Power leads, signal leads and air hoses rise through the hollow base joint of an industrial arm, and must never touch the motor shaft that spins round them at 4,000 rpm. Two bundles lie side by side, 31.5 mm across in all, and twist by 170° each way. From the gear's output face, the spinning bore is 42 mm wide and runs from 21 to 162 mm below. The output's own bore, above it, is 46 mm wide and turns with the column. Above the face sits the column, whose floor is 12 mm thick with a 42 mm hole, and a recess 54.2 mm wide and 2 mm deep on its underside. The liner turns with the column. 2,000 a year.

Leads rub on this part at every turn, so it is acetal, slippery and wear-resistant, and at 2,000 a year a mould is worthwhile.

A collar 54 mm across and 2 mm thick is shut in the column's recess; no screw is needed. Above it a nose 10 mm long lines the hole in the floor. Below, the tube runs 165 mm down, 3 mm past the spinning parts.

So long a core needs draft. Inside and outside both taper by 0.55°, which keeps the wall at 2 mm. The outside shrinks from 40 to 36.8 mm and stays at least 1.2 mm clear of the shaft. The bore narrows from 36 to 32.8 mm, still wider than the bundles.

Corners at the collar are rounded by 0.9 mm. The gate sits on a flat 1 mm deep, so its stub cannot foul the recess.

The leads bend and rub at the bore's mouths, where a sharp edge, or one with only a 0.4 mm chamfer, can cut them. Both are rounded by 1 mm. The core draws upward, so the mould's other half forms the lower rounding, and the seam where the two meet must be kept free of flash.

The part in build123d (millimetres):

```python
"""Axis 1 cable tube."""

import math
from collections import namedtuple
from build123d import *

LEAD = 0.5
WINDING_GAP = 2.5  # of air between the end windings and any metal
LINER_BLEND, GATE_FLAT = 0.9, 1  # in the corners of the acetal liners; depth of the flat that keeps a gate's vestige off the bore round it
MOUTH_BLEND = 1  # round both mouths of the moulded tube's bore, where the leads bend and rub
Reducer = namedtuple("Reducer", "size ratio rated peak od ft pcd n m nose outz outd opcd on om pilot depth shaft hollow grams")
REDUCER = {1: Reducer(40, 80, 268, 675, 175, 14, 158, 12, 6, 140, 30, 118, 72, 8, 10, 140, 26, 48, 46, (3580, 1070, 950)),
           2: Reducer(40, 120, 382, 802, 160, 16, 144, 10, 8, 127, 46, 109, 68, 8, 10, 110, 8, 19, 30, (2600, 1300, 1100)),
           3: Reducer(32, 80, 153, 395, 138, 12, 125, 12, 6, 113, 37, 96, 55, 8, 8, 90, 22, 14, 26, (1700, 880, 620)),
           4: Reducer(20, 80, 44, 96, 95, 8, 84, 12, 3, 74, 19, 62, 40, 8, 4, 74, 16, 28, 25, (580, 220, 100)),
           5: Reducer(20, 100, 28, 57, 70, 6, 64, 12, 3, 58, 14, 32, 27, 12, 3, 70, 0, 8, 22, (70, 30, 55)),
           6: Reducer(17, 80, 29, 56, 79, 12, 72, 8, 3, 64, 17, 55, 47, 8, 3, 62, 14, 10, 12, (390, 155, 75))}
Module = namedtuple("Module", "stator stack overhang gap_d rotor torque od tie bearing bore brake brake_screw resolver socket grams")
MODULE = {1: Module(115, 30, 7, 84, 72, 5.2, 138, (5, 80, 6, 127), (50, 65, 7), 42, (104, 22, 5.5), (4, 30, 94), (80, 14), 51.5, (660, 410, 430, 950, 220)),
          4: Module(60, 20, 6, 44, 37, 0.9, 73, (3, 65, 4, 66.5), (30, 42, 7), 23, (60, 16, 0.6), (3, 25, 54), (47, 10), 26.5, (160, 72, 68, 190, 55)),
          6: Module(50, 14, 5, 32, 26, 0.42, 61, (2.5, 50, 4, 55.5), (12, 21, 5), 0, (42, 16, 0.4), (2.5, 22, 35), (28, 10), 20.5, (69, 43, 30, 130, 30))}
CABLE_TUBE = {1: (40, 36, 54, 12), 4: (22, 20, 31, 12)}  # outside, bore, collar, and the nose that lines the next link's wall
TUBE_TAIL = {1: 3, 4: 6}  # past the resolver
TUBE_COLLAR_T, TUBE_DRAFT = 2, 0.55


def block(x0, x1, y0, y1, z0, z1):
    (x0, x1), (y0, y1), (z0, z1) = sorted((x0, x1)), sorted((y0, y1)), sorted((z0, z1))
    return Solid.make_box(x1 - x0, y1 - y0, z1 - z0, Plane((x0, y0, z0)))


def eased(profile, *corners, size=LEAD):
    """A half section (r, z) with those corners chamfered."""
    points = []
    for k, p in enumerate(profile):
        ends = (profile[k - 1], profile[(k + 1) % len(profile)]) if k in corners else ()
        points += [tuple(a + (b - a) * size / math.dist(p, q) for a, b in zip(p, q)) for q in ends] or [p]
    return points


def turned(profile, *blends):
    """The body that a half section (r, z) sweeps round z; a blend is a corner and its radius."""
    with BuildPart() as body:
        with BuildSketch(Plane.XZ) as section:
            Polygon(*profile, align=None)
            for corner, radius in blends:
                fillet(section.vertices().sort_by_distance(corner)[0], radius)
        revolve(axis=Axis.Z)
    return body.part


def module_levels(n):
    """Rearward from the reducer: back of the front wall, stator's shoulder, housing's end, shield's back, brake's back and resolver's back."""
    m = MODULE[n]
    wall = -m.bearing[2] - 3
    shoulder = wall - m.overhang - WINDING_GAP
    end = shoulder - m.stack - m.overhang - WINDING_GAP - 2
    shield = end - m.bearing[2] - 2
    return wall, shoulder, end, shield, shield - m.brake[1], shield - m.brake[1] - m.resolver[1]


def cable_tube_end(n):
    return module_levels(n)[5] - REDUCER[n].depth - REDUCER[n].outz - TUBE_TAIL[n]


def cable_tube_section(n):
    (od, bore_d, collar, nose), end, slope = CABLE_TUBE[n], cable_tube_end(n), math.tan(math.radians(TUBE_DRAFT))
    return eased([(bore_d / 2 + slope * nose, nose), (od / 2 - slope * nose, nose), (od / 2, TUBE_COLLAR_T), (collar / 2, TUBE_COLLAR_T), (collar / 2, 0), (od / 2, 0),
                  (od / 2 + slope * end, end), (bore_d / 2 + slope * end, end)], 6, size=0.4)


def gate_flat(d):
    return block(d / 2 - GATE_FLAT, d, -d, d, -d, d)


def make_cable_tube(n):
    """Lines the spinning bore. That of axis 1 is moulded, and its collar is shut in under the column; that of axis 4 is thin stainless tube, carried at both ends."""
    od, bore_d, collar, _ = CABLE_TUBE[n]
    if n == 4:
        return tube(od, bore_d, cable_tube_end(n), TUBE_COLLAR_T)
    section = cable_tube_section(n)  # it starts and ends at the bore's mouths
    with BuildPart() as liner:
        add(turned(section, *[((od / 2, z), LINER_BLEND) for z in (0, TUBE_COLLAR_T)], *[(mouth, MOUTH_BLEND) for mouth in (section[0], section[-1])]))
        add(gate_flat(collar), mode=Mode.SUBTRACT)
    return liner.part


def tube(od, bore_d, z0, z1):
    return turned([(bore_d / 2, z0), (od / 2, z0), (od / 2, z1), (bore_d / 2, z1)])


result = make_cable_tube(1)
```
